A robot mower's charging station needs a hood over its circuit board and the roots of its two charging arms, in sun and rain. Measure from the beam top it stands on, on the centreline under the board's middle, x toward the mower. That top runs from x = -35.8 to 46.8, apart from notches in its rear edge. The widest, at y = 54 to 128, reaches in to x = -11 and is open down to the ground. Four 4.2 mm screws come up through posts at (2, ±100) and (30, ±100), whose tops are at 43 mm. The board is 56 x 92 mm, 27 mm up, with a status lamp at (18, 0) under a 5 mm light pipe. The arms pivot at (21.8, ±36.9), lie 15 to 17.5 mm up, leave toward the mower about 45 mm from the centreline, and swing about 11°. They are fitted first, on springs that turn them toward the centreline, where only the hood stops them. The charger's plug is reached from behind at y = -10, 23 mm up, through an opening closed by a soft cap with a 46 x 34 mm neck. Yearly need: 10,000.

The hood stays in the sun, so it is moulded in ASA, with a 3 mm wall. It is 65 mm high, which leaves the board and its plugs room, and its sides lean inward to a roof that is rounded only at its two ends. The 226 mm between them are flat, so some rain stands there, and the light pipe must be glued in all round.

Four bosses hang from the roof onto the posts. The screws enter them from below, so the roof has no screw holes.

The arms are already in place when the hood goes on. Their slots, 20 mm wide, are therefore open at the lower edge, and the hood drops straight over them while they are held outward against their springs. The slots' inner edges then stop the arms. The slots end 19 mm up, 1.5 mm above the arms. They remain open to driven rain, which is the price of moving arms without a seal.

With a straight back, the hood would be open below over the beam's widest notch, by 74 x 21 mm, and splashes and insects could get in there beside the board. From y = 53 outward on that side, the back therefore steps in to x = -10.3. It does so over its full height, so that it still draws from the mould. The nearest post is 17 mm thick at its foot, which leaves 4.5 mm of beam top between it and the notch. The 3 mm wall stands on that strip, 0.7 mm from the notch and 0.8 mm from the post. The step's side wall clears the end of the board by 3 mm.

A window of 45.6 x 33.6 mm in the back takes the cap and needs a slide in the mould. The roof has a 5.1 mm hole for the light pipe and a shallow label recess.

The model, in OpenSCAD:

```openscad
/*
Tower cover.

The brief's datum, on the beam's top under the board's middle, is (-592, 0, 85) here; the axes point the same ways.
*/

$fn = 96;
eps = 0.01;

WALL = 3;
DRAFT = 1;
SIDES = [-1, 1];
BOSS = 8;
PILOT = 3.3;
GLUE_GAP = 0.1;
BEAM_Z = 85;
TOWER = [-627, -546, 156, 131];  // front, rear, foot, top
TOWER_Z = 150;
TOWER_DRAFT = 1.3;
TOWER_STEP = [-602.3, 53];  // the back stands in to this x from this y outward, clear of the beam's widest notch
TOWER_SCREWS = [[-590, 100], [-562, 100]];
TOWER_POST_Z = 128;
TOWER_LAMP = [-574, 0];  // the lamp is on the board, under a pipe in the cover
LIGHT_GUIDE = [5, 22];
CAP_AT = [-10, 108];
CAP = [56, 44, 7];
ARM_T = 2.5;
ARM_Z = 100;

side_holes = true;

// Each [x, y] on the left and on the right.
function both(spots) = [for (p = spots, side = SIDES) [p.x, side * p.y]];

function unit(v) = v / norm(v);

// The outline through corners [x, y, radius], each rounded by its own radius.
function outline(corners) = [
    for (i = [0 : len(corners) - 1])
        let (
            n = len(corners),
            a = corners[(i + n - 1) % n],
            b = corners[i],
            c = corners[(i + 1) % n],
            r = b[2],
            at = [b.x, b.y],
            u = unit([a.x, a.y] - at),
            v = unit([c.x, c.y] - at),
            half = acos(u * v) / 2,
            centre = at + unit(u + v) * r / sin(half),
            start = at + u * r / tan(half) - centre,
            from = atan2(start.y, start.x),
            sweep = -sign(cross(u, v)) * (180 - 2 * half),
            steps = ceil($fn * abs(sweep) / 360)
        )
        each (r == 0 ? [at] : [
            for (k = [0 : steps])
                let (angle = from + sweep * k / steps)
                centre + r * [cos(angle), sin(angle)]
        ])
];

module oblong(x0, x1, y0, y1, radius = 0) {
    offset(r = radius) offset(delta = -radius)
        translate([min(x0, x1), min(y0, y1)])
            square([abs(x1 - x0), abs(y1 - y0)]);
}

module centred(length, width, radius = 0) {
    oblong(-length / 2, length / 2, -width / 2, width / 2, radius);
}

// The convex profile at z0, extruded to z1; it narrows on the way.
module drafted(z0, z1, draft = DRAFT) {
    way = sign(z1 - z0);
    hull() {
        translate([0, 0, min(z0, z0 - way * eps)])
            linear_extrude(eps) children();
        translate([0, 0, min(z1, z1 - way * eps)])
            linear_extrude(eps)
                offset(delta = -abs(z1 - z0) * tan(draft)) children();
    }
}

// Diameter d at z0, narrowing toward z1.
module pegs(spots, z0, z1, d, draft = 0.5) {
    high = abs(z1 - z0);
    for (p = spots)
        translate([p.x, p.y, z0])
            mirror([0, 0, z1 < z0 ? 1 : 0])
                cylinder(h = high, r1 = d / 2, r2 = d / 2 - high * tan(draft));
}

// Cored holes for thread-forming screws.
module pilots(spots, mouth, floor_z, d = PILOT) {
    pegs(spots, mouth - eps, floor_z, d + 0.1, 0.55);
}

// The room behind the stepped back; it widens upward by the draft.
module tower_notch(inset) {
    z0 = BEAM_Z - 2 * eps;
    z1 = TOWER_Z + 1;
    hull()
        for (x = [TOWER[0] - 20, TOWER_STEP.x + inset], y = [TOWER_STEP.y - inset, 220])
            translate([x, y, z0])
                cylinder(h = z1 - z0, r1 = 0, r2 = (z1 - BEAM_Z) * tan(TOWER_DRAFT));
}

module tower_form(inset = 0) {
    front = TOWER[0];
    rear = TOWER[1];
    foot = TOWER[2];
    top = TOWER[3];
    flare = inset > 0
        ? [[foot + 2, BEAM_Z - eps, 0], [foot + 2, BEAM_Z, 0], [foot - 4.2, BEAM_Z + 2.6, 10 + inset]]
        : [[foot + 7, BEAM_Z, 0], [foot + 6.9, BEAM_Z + 1.2, 0], [foot - 1.8, BEAM_Z + 4.8, 10]];
    half = concat(flare, [[top - 0.7 * inset, TOWER_Z - inset, 26 - inset]]);
    other_half = [for (i = [len(half) - 1 : -1 : 0]) [-half[i].x, half[i].y, half[i][2]]];

    difference() {
        intersection() {
            translate([front - 5, 0, 0])
                rotate([90, 0, 90])
                    linear_extrude(rear - front + 10)
                        polygon(outline(concat(half, other_half)));
            drafted(BEAM_Z, TOWER_Z + 1, TOWER_DRAFT)
                oblong(front + inset, rear - inset, -200, 200);
        }
        tower_notch(inset);
    }
}

// The charger's plug is reached through it.
module cap_window(reach = 2) {
    // The tower's back leans by its draft.
    back = TOWER[0] + (CAP_AT[1] - BEAM_Z) * tan(TOWER_DRAFT);
    translate([back - reach, CAP_AT[0], CAP_AT[1]])
        rotate([90, 0, 90])
            linear_extrude(6 + reach)
                scale([1, cos(TOWER_DRAFT)])
                    centred(CAP[0] - 10.4, CAP[1] - 10.4, 1.8);
}

module cover() {
    difference() {
        union() {
            difference() {
                tower_form();
                tower_form(WALL);
            }
            pegs(both(TOWER_SCREWS), TOWER_Z - WALL + eps, TOWER_POST_Z, BOSS + 0.4);
        }
        pilots(both(TOWER_SCREWS), TOWER_POST_Z, TOWER_Z - WALL);

        // label recess
        drafted(TOWER_Z, TOWER_Z - 0.5, 5)
            oblong(-612, -560, -45, 45, 1);

        pegs([TOWER_LAMP], TOWER_Z - WALL - eps, TOWER_Z + eps, LIGHT_GUIDE[0] + GLUE_GAP, 0);

        // the arms' slots
        for (side = SIDES)
            drafted(BEAM_Z, ARM_Z + ARM_T + 1.5)
                oblong(-553, -540, side * 37, side * 57);

        if (side_holes)
            cap_window();
    }
}

cover();
```
